Operators of a 10 kN servo press change tools often, and each tool has a plain shank 20 in diameter and 25 long. Design the holder that carries the tool under the load cell.

The cell's hub has a flat underside 36 across. From there a centring bore, 20 across with a 0.5 chamfer, goes 5 up, followed by an M16 × 1.5 thread that ends 31 above the underside. With the ram up, this underside is 331 above the table, and at least 260 must stay free below the holder.

The tool pushes up with at most 12.6 kN, on the axis. A 15 kg tool must hang safely with the power off. The holder must come off the cell with a hand tool, without gripping its outside. It works indoors, among oily parts. Fifty a year.

The thread should only hold the holder up, not take the pressing. A 40 mm body therefore seats flat against the cell's hub: 12,600 N on 671 mm² is 19 MPa. Above it a pilot 19.98 mm across and 4 mm long centres the holder, since a thread alone would let it sit off the axis. A relief 13.5 mm across follows, then 20 mm of M16 × 1.5.

Tools change all day, so I turn the holder from 42CrMo4, harden the nose and chrome it. Socket and lower face are ground after hardening; an undercut at the socket's floor lets the wheel run out.

The body is 36 mm long, which leaves 295 mm above the table. Three M5 screws at 120° grip the shank, each threaded through a 10 mm wall. For a 15 kg tool each must hold 147 / 3 = 49 N, and by friction alone. On oily steel, at a coefficient of 0.1, that takes a push of 490 N; an M5 screw tightened to 3 N m gives about 3 / (0.2 × 0.005) = 3,000 N. A nut on each screw, tightened against the body, keeps it from working loose. A 5 mm hole for a pin spanner lies above the socket.

The part in OpenSCAD (millimetres):

```openscad
// Tool holder. Its lower face is z = 0; the underside of the cell's hub lies at z = 36.

$fn = 96;

FINE_PITCH = 1.5;  // of the load cell's thread
DRILL_POINT = 0.3;  // a 118 degree point, in diameters
LEAD_IN = 1;
EDGE = 0.5;
PILOT_PLAY = 0.02;
CELL_THREAD = 16;
HOLDER_D = 40;
HOLDER_H = 36;
// its stud and the thread's relief
HOLDER_STUD = 28;
HOLDER_NECK_D = 13.5;
HOLDER_NECK_L = 4;
HOLDER_NECK_R = 1;
// centres it in the cell's hub
HOLDER_PILOT_D = 20;
HOLDER_PILOT_L = 4;
// at its back, for a pin spanner DIN 1810 B
SPANNER_HOLE = 5;
SPANNER_DEEP = 6;
SPANNER_H = 30;
SPANNER_TURN = 135;
// tool socket 20 H7
SOCKET_D = 20;
SOCKET_L = 25;
// DIN 509 E at its floor
UNDERCUT_R = 0.8;
UNDERCUT_DEEP = 0.3;
UNDERCUT_L = 2.5;
UNDERCUT_ANGLE = 15;
TOOL_SCREW_D = 5;
TOOL_SCREW_H = 13;
TOOL_SCREW_TURNS = [-30, 90, 210];

HOLDER_TOP = HOLDER_H + HOLDER_STUD;
HOLDER_NECK_Z = HOLDER_H + HOLDER_PILOT_L;

eps = 1;

// Points of an arc about [x, z].
function arc(x, z, r, from, to, steps = 24) =
    [for (i = [0 : steps])
        let (a = from + (to - from) * i / steps)
        [x + r * cos(a), z + r * sin(a)]];

// The chamfered end of a shaft that goes up (1) or down (-1) from z.
function tip(d, z, inward, size = EDGE) =
    [[d / 2 - size, z], [d / 2, z + inward * size]];

// The chamfered mouth of a bore that goes up (1) or down (-1) from z.
function lead_in(d, z, inward, size = LEAD_IN) =
    [[d / 2 + size, z], [d / 2, z + inward * size]];

function reversed(points) = [for (i = [len(points) - 1 : -1 : 0]) points[i]];

// The thread's relief, with both corners rounded.
function holder_neck() =
    let (x = HOLDER_NECK_D / 2 + HOLDER_NECK_R)
    concat(
        arc(x, HOLDER_NECK_Z + HOLDER_NECK_R, HOLDER_NECK_R, 270, 180),
        arc(x, HOLDER_NECK_Z + HOLDER_NECK_L - HOLDER_NECK_R, HOLDER_NECK_R, 180, 90),
        [[CELL_THREAD / 2, HOLDER_NECK_Z + HOLDER_NECK_L]]
    );

// The wheel's run-out: a rounded corner at the floor, and a ramp to the socket's diameter.
function socket_undercut() =
    let (wide = SOCKET_D / 2 + UNDERCUT_DEEP)
    concat(
        arc(wide - UNDERCUT_R, SOCKET_L - UNDERCUT_R, UNDERCUT_R, 90, 0),
        [[wide, SOCKET_L - UNDERCUT_L + UNDERCUT_DEEP / tan(UNDERCUT_ANGLE)],
         [SOCKET_D / 2, SOCKET_L - UNDERCUT_L]]
    );

module body() {
    rotate_extrude()
        polygon(concat(
            tip(HOLDER_D, 0, 1, LEAD_IN),
            [[HOLDER_D / 2, HOLDER_H],
             [(HOLDER_PILOT_D - PILOT_PLAY) / 2, HOLDER_H]],
            reversed(tip(HOLDER_PILOT_D - PILOT_PLAY, HOLDER_NECK_Z, -1)),
            holder_neck(),
            reversed(tip(CELL_THREAD, HOLDER_TOP, -1, 0.8 * FINE_PITCH)),
            [[0, HOLDER_TOP], [0, SOCKET_L]],
            socket_undercut(),
            reversed(lead_in(SOCKET_D, 0, 1))
        ));
}

// Places a tool on the holder's side, with z outward.
module on_side(angle, z) {
    rotate([0, 0, angle])
        translate([HOLDER_D / 2, 0, z])
            rotate([0, 90, 0])
                children();
}

module spanner_hole() {
    rotate_extrude()
        polygon([
            [0, eps],
            [SPANNER_HOLE / 2, eps],
            [SPANNER_HOLE / 2, -SPANNER_DEEP],
            [0, -SPANNER_DEEP - DRILL_POINT * SPANNER_HOLE]
        ]);
}

difference() {
    body();
    on_side(SPANNER_TURN, SPANNER_H)
        spanner_hole();
    for (angle = TOOL_SCREW_TURNS)
        on_side(angle, TOOL_SCREW_H)
            translate([0, 0, -HOLDER_D / 2])
                cylinder(d = TOOL_SCREW_D, h = HOLDER_D / 2 + eps);
}
```
